This is the floor of a 6 kg table-top robot bust, ten a year, for heated rooms. With x across and y rearward from the neck's axis, it carries four columns with M5 end threads at (±48, −12) and (±48, 60), chest lugs held by M4 screws from below at (±110, −68) and (±118, 82), and items on M3 screws: a board at x −64 and −148, y −34 and 50; modules at x 67 and 133, y −24 and 30, and at (±33, −62); a panel at (±70, 98). It lies on 4 mm rubber feet, which the bench bolts squeeze by 0.2 mm until 3.8 mm steel pads, glued into the bolts' holes from below, meet the bench. It stands inside a rounded shell, within x ±180 and y −115 to 122, lets cooling air in, and passes a rearward push of 50 N, 556 mm above the bench, to M6 bench bolts at (±88, −70) and (±88, 72).

The plate has to spread a tipping moment and is the best place for weight, so I take 3 mm steel, laser-cut. It comes to about 1.4 kg, all of it at the bottom.

The push gives 50 × 0.556 = 27.8 N m. Over the 142 mm between bolt rows that is 196 N at the front. The front columns stand 58 mm behind those bolts, so the plate bends with 196 × 58 = 11,400 N mm. Across the 292 mm left between holes and slots, the mean stress is 11,400 / 438 = 26 MPa.

Three millimetres also gives the M3 threads six turns, so the boards need no nuts. The bench bolts get 8.7 mm holes for clinch nuts. Five slots, 5 mm wide and 65 mm long, let air in between the columns. The outline follows the shell with large radii and stays about 338 by 216 mm. Zinc plating keeps rust off.

The part in build123d (millimetres):

```python
"""Base plate."""

from build123d import *

BASE_T = 3
BASE_OUTLINE = [(70, -104, 60), (150, -60, 50), (172, 15, 60), (150, 82, 40), (80, 112, 20)]
BENCH_NUTS, CLINCH_NUT = [(88, -70), (88, 72)], (6, 8.7, 0.9, 11, 4)  # M6, for bolts through a bench; thread, shank and its length, body and its height
FRONT_LUG, REAR_LUG = (110, -68), (118, 82)
COLUMNS = [(48, -12), (48, 60)]
PANEL_SCREWS = [(-70, 98), (70, 98)]
MAIN_BOARD_AT = (-106, 8)
MAIN_BOARD_HOLES = [(42 * i, 42 * j) for i in (1, -1) for j in (1, -1)]
CONVERTERS_AT, HUB_AT, MODULE_EARS = [(100, -24), (100, 30)], (0, -62), 33
ADD, CUT = Mode.ADD, Mode.SUBTRACT
CLEAR = {2.5: 2.9, 3: 3.4, 4: 4.5, 5: 5.5}


def across(axis, at):
    """The sketch plane square to an axis: (y, z) on x, (x, z) on y and (x, y) on z."""
    return {"x": Plane.YZ.offset(at), "y": Plane.XZ.offset(-at), "z": Plane.XY.offset(at)}[axis]


def pulled(sketch, axis, span, mode):
    extrude(sketch, span[1] - span[0], dir={"x": (1, 0, 0), "y": (0, 1, 0), "z": (0, 0, 1)}[axis], mode=mode)


def prism(axis, corners, span, mode=ADD):
    """Extrudes an outline along an axis over span; a corner's third number is its radius."""
    with BuildSketch() as flat:
        Polygon(*[c[:2] for c in corners], align=None)
        for c in corners:
            if len(c) > 2:
                fillet(flat.vertices().sort_by_distance((*c[:2], 0))[0], c[2])
    pulled(across(axis, span[0]) * flat.sketch, axis, span, mode)


def boss(axis, places, d, span, mode=ADD):
    with BuildSketch(across(axis, span[0])) as circles:
        with Locations(*places):
            Circle(d / 2)
    pulled(circles.sketch, axis, span, mode)


def bore(axis, places, d, span):
    boss(axis, places, d, span, CUT)


def bar(axis, a, b, width, span, mode=ADD):
    """A round-ended bar from a to b."""
    with BuildSketch(across(axis, span[0])) as slot:
        SlotCenterPoint(((a[0] + b[0]) / 2, (a[1] + b[1]) / 2), b, width)
    pulled(slot.sketch, axis, span, mode)


def flipped(points):
    return [(-p[0], *p[1:]) for p in points]


def both(points):
    """Each point and its mirror image."""
    return [q for p in points for q in (p, *flipped([p]))]


def whole(half):
    """An outline from its right half."""
    return [*half, *flipped(half)[::-1]]


def about(centre, points):
    return [(centre[0] + u, centre[1] + v) for u, v in points]


MODULE_HOLES = [(x + s * MODULE_EARS, y) for x, y in (*CONVERTERS_AT, HUB_AT) for s in (1, -1)]
BASE_TAPPED = [*about(MAIN_BOARD_AT, MAIN_BOARD_HOLES), *MODULE_HOLES, *PANEL_SCREWS]

with BuildPart() as plate:
    prism("z", whole(BASE_OUTLINE), (0, BASE_T))
    bore("z", both(COLUMNS), CLEAR[5], (0, BASE_T))
    bore("z", both([FRONT_LUG, REAR_LUG]), CLEAR[4], (0, BASE_T))
    bore("z", BASE_TAPPED, 3, (0, BASE_T))
    bore("z", both(BENCH_NUTS), CLINCH_NUT[1], (0, BASE_T))
    for x in (-24, -12, 0, 12, 24):  # air comes in here and leaves round the neck
        bar("z", (x, -16), (x, 44), 5, (0, BASE_T), CUT)

result = plate.part
```
